- Joins an air cylinder below a vacuum lock to the sliding door inside, through a seal in the lock's floor. Heights count from the lock's underside, door shut.
- Cylinder rod: 16 mm diameter, its end at -16 mm, tapped M10, 16 mm deep.
- Door: its underside at +56 mm, tapped M5, 12 mm deep.
- Passage: an 8.2 mm bore, 14 mm long, with an O-ring for an 8 mm shaft centred at +1.3 mm. A bracket under the lock has an 8.5 mm hole; its lower face is at -6 mm.
- Travel: 40 mm down to open.
- Force: the 50 mm cylinder at 5.5 bar pushes with 1080 N and pulls with (50² - 16²) x π/4 x 0.55 = 970 N.
- Spanners reach the joint from the side, below the bracket.
- Vacuum of 0.01 mbar inside, room air outside.
- 240 a year.

A separate stem keeps the cylinder's own rod, with its air-side grease, out of the vacuum.

It is turned in one piece from 303 stainless, which cuts freely and needs no coating that a seal could wear off. From the rod's end to the door it measures 72 mm.

- **Shaft:** 8 mm, as the seal asks. The O-ring runs between 17 and 57 mm from the lower shoulder, always on plain shaft.
- **Collar:** 16 mm diameter and 6 mm high, with flats 13 mm apart for a spanner. With the door shut it stops 4 mm below the bracket.
- **Lower end:** M10, 13 mm long, so that the collar seats before the thread bottoms.
- **Upper end:** M5, 9 mm long. Pushing goes through the shoulder, so the thread only has to pull. Its relief groove, 3.9 mm across, is the weakest section: 970 / 11.8 mm² = 82 MPa, about a third of yield.

The part in build123d (millimetres):

```python
"""Door stem. It carries the door through the lock's seal; the cylinder's own rod stays in the air.

z = 0 is the lower shoulder, which lies 16 below the lock's underside when the door is shut.
"""

from build123d import *

COARSE = {3: 0.5, 4: 0.7, 5: 0.8, 6: 1, 8: 1.25, 10: 1.5, 16: 2}
SLIT_Z = 80
DOOR_H = 48
DOOR_STROKE = 40
DOOR_STEM_D = 8
DOOR_STEM_COLLAR = 6
DOOR_SPACER_H = 64
ROD_OUT = 8
ROD_THREAD = 10
CUT = Mode.SUBTRACT


def outline(corners):
    """A sketch through corners (u, v) or (u, v, radius)."""
    with BuildSketch() as sketch:
        Polygon(*[c[:2] for c in corners], align=None)
        for radius in sorted({c[2] for c in corners if len(c) > 2 and c[2]}):
            spots = [Vector(c[:2]) for c in corners if c[2:] == (radius,)]
            fillet([v for v in sketch.vertices() if any((Vector(v) - s).length < 1e-4 for s in spots)], radius)
    return sketch.sketch


def block(x0, x1, y0, y1, z0, z1, mode=Mode.ADD):
    with Locations(((x0 + x1) / 2, (y0 + y1) / 2, (z0 + z1) / 2)):
        Box(abs(x1 - x0), abs(y1 - y0), abs(z1 - z0), mode=mode)


def turned(profile, mode=Mode.ADD, arc=360):
    """A revolve about z of (radius, z) corners."""
    revolve(Plane.XZ * outline(profile), Axis.Z, arc, mode=mode)


def stud(d, pitch, length, level=0, way=1):
    """The outline of a threaded end with its relief, from the shoulder to the tip."""
    core = d / 2 - 0.7 * pitch
    return [(r, level + way * z) for r, z in ((core, 0), (core, 2 * pitch), (d / 2, 2 * pitch), (d / 2, length - 0.7 * pitch), (core, length))]


DOOR_STEM_Z = DOOR_STROKE + ROD_OUT - DOOR_SPACER_H
DOOR_STEM_L = SLIT_Z - DOOR_H / 2 - DOOR_STEM_Z

r = DOOR_STEM_D / 2
with BuildPart() as part:
    turned([(0, -13), *stud(ROD_THREAD, COARSE[ROD_THREAD], 13, way=-1)[::-1], (8, 0), (8, DOOR_STEM_COLLAR), (r, DOOR_STEM_COLLAR), (r, DOOR_STEM_L - 1.5), (r - 0.5, DOOR_STEM_L),
            *stud(5, COARSE[5], 9, DOOR_STEM_L), (0, DOOR_STEM_L + 9)])
    for side in (-1, 1):
        block(side * 6.5, side * 9, -8, 8, 0, DOOR_STEM_COLLAR, CUT)

result = part.part
```
